- Separates the warm outer steel skin of a chilled cabinet from its cold steel liner, along one horizontal edge of the door opening.
- Datum: that edge of the opening; distances run away from the cold space.
- Behind it, the liner's flange covers at least the first 8 mm. In front, the outer skin's ledge touches it 15 mm out. The outer skin closes the space 48.8 mm out.
- Liner flange and ledge leave 3 mm between them.
- Upright strips of the same duty, 50.8 mm wide, end against it at both ends of the 1,640 mm opening. The steel walls beyond stand 1,760 mm apart.
- A door gasket, 10 mm wide, presses on the first 10 mm with 40 N a metre.
- Insulating foam is poured against its back. Condensation and cleaning water.
- 400 a year.

Heat must not cross from skin to liner through metal, so the strip is plastic. PVC conducts roughly 0.17 W/m·K against about 50 for steel, takes water and cleaning agents, and bonds well.

The section is a plain rectangle, 48.8 × 3 mm, so it is sawn from sheet and needs no tool. It fills the whole width out to the skin, and so also dams the foam along its length while that is poured. The 18 mm left between the end walls has to be taped first.

At 1,741.6 mm it spans the opening and both upright strips. Those then butt against its edge with square cuts, and no corner needs a mitre.

There are no holes. It is bonded to liner and ledge, which leaves the gasket a smooth face and no screw to carry heat through.

The model, in CadQuery:

```python
"""Breaker rail, drawn about its middle: x runs along the opening, y across the strip. Either long edge, 24.4 from the origin, may lie at the opening."""

import cadquery as cq

CAB_Z = (705, 1745)
T = 1.2
LINER_X = (-905, 735)
LINER_T = 0.8
FOAM_T = 50
MOUTH_Z = (755, 1695)
BREAKER_T = 3
INSIDE_Z = (CAB_Z[0] + T, CAB_Z[1] - T)
BAY_X = LINER_X[1] + LINER_T + FOAM_T
BREAKER_STILE = (BAY_X - LINER_X[1], MOUTH_Z[1] - MOUTH_Z[0])  # width and length
BREAKER_RAIL = (MOUTH_Z[0] - INSIDE_Z[0], LINER_X[1] - LINER_X[0] + 2 * BREAKER_STILE[0])


def breaker(width, length):
    """Plastic between liner and shell, so that no steel crosses the foam; the doors' gaskets lie on it."""
    return cq.Workplane("XY").box(length, width, BREAKER_T)


result = breaker(*BREAKER_RAIL)
```
